In an emergency an underwater vehicle sheds a 1.5 kg steel weight, Ø63 x 63 mm, and this part guides it out downward however steeply the nose points, with up to 15 N leaning on its side. Taking the underside of a level sheet bracket as datum, a Ø50 magnet hangs from 0 to 30 mm with a Ø60 spring round it, the weight hangs from 30 to 93 mm, the nose's round inner wall, 92.2 mm in radius about an axis 6 mm above the datum, passes below with a Ø66 hole for the weight, and the bracket offers two M4 holes 84 mm apart. It lives in flowing seawater down to 200 m, and 50 a year are needed.

The weight must never jam, and nothing here may rust or hold to the magnet. PA12, printed from powder, meets both and makes tube, ears and vents in one piece without tooling.

The bore is Ø65, 1 mm clear of the weight all round and 2.5 mm clear of the spring. The wall is 3 mm. At 78 mm long the sleeve covers the upper 48 mm of the weight, enough to keep it straight, and stays 1.4 mm clear of the nose's round wall. Its lower edges are chamfered by 1 mm.

A weight leaving a closed tube would draw a vacuum behind it. Two Ø18 vents therefore face each other 15 mm below the bracket. They end 6 mm above the weight's top, so they are open before it moves. Two ears, 5 mm thick, reach out to the bracket's holes.

The part in CadQuery (millimetres):

```python
"""Drop sleeve. Its vents let the water in behind the falling weight. Origin: the bracket's underside."""

import cadquery as cq

CLEARANCE = {3: 3.4, 4: 4.5, 5: 5.5, 6: 6.6}
EDGE = 0.5  # broken edges and lead-ins
SLEEVE_D, SLEEVE_BORE_D, SLEEVE_L, SLEEVE_VENT_D = 71, 65, 78, 18  # guides the weight at any pitch
SLEEVE_EAR_X, SLEEVE_EAR_W, SLEEVE_EAR_T = 42, 13, 5
RELEASE_L = 30

SLEEVE_SCREWS = [(side * SLEEVE_EAR_X, 0) for side in (-1, 1)]

ears = cq.Workplane("XY").slot2D(2 * SLEEVE_EAR_X + SLEEVE_EAR_W, SLEEVE_EAR_W).extrude(-SLEEVE_EAR_T)
bore = cq.Workplane("XY").circle(SLEEVE_BORE_D / 2).extrude(-SLEEVE_L)
screw_holes = cq.Workplane("XY").pushPoints(SLEEVE_SCREWS).circle(CLEARANCE[4] / 2).extrude(-SLEEVE_EAR_T)
vents = (
    cq.Workplane("XZ", origin=(0, 0, -RELEASE_L / 2))
    .circle(SLEEVE_VENT_D / 2)
    .extrude(SLEEVE_D, both=True)
)

sleeve = (
    cq.Workplane("XY")
    .circle(SLEEVE_D / 2)
    .extrude(-SLEEVE_L)
    .union(ears)
    .cut(bore)
    .faces("<Z")
    .edges()
    .chamfer(2 * EDGE)
    .cut(screw_holes)
    .cut(vents)
)

result = sleeve
```
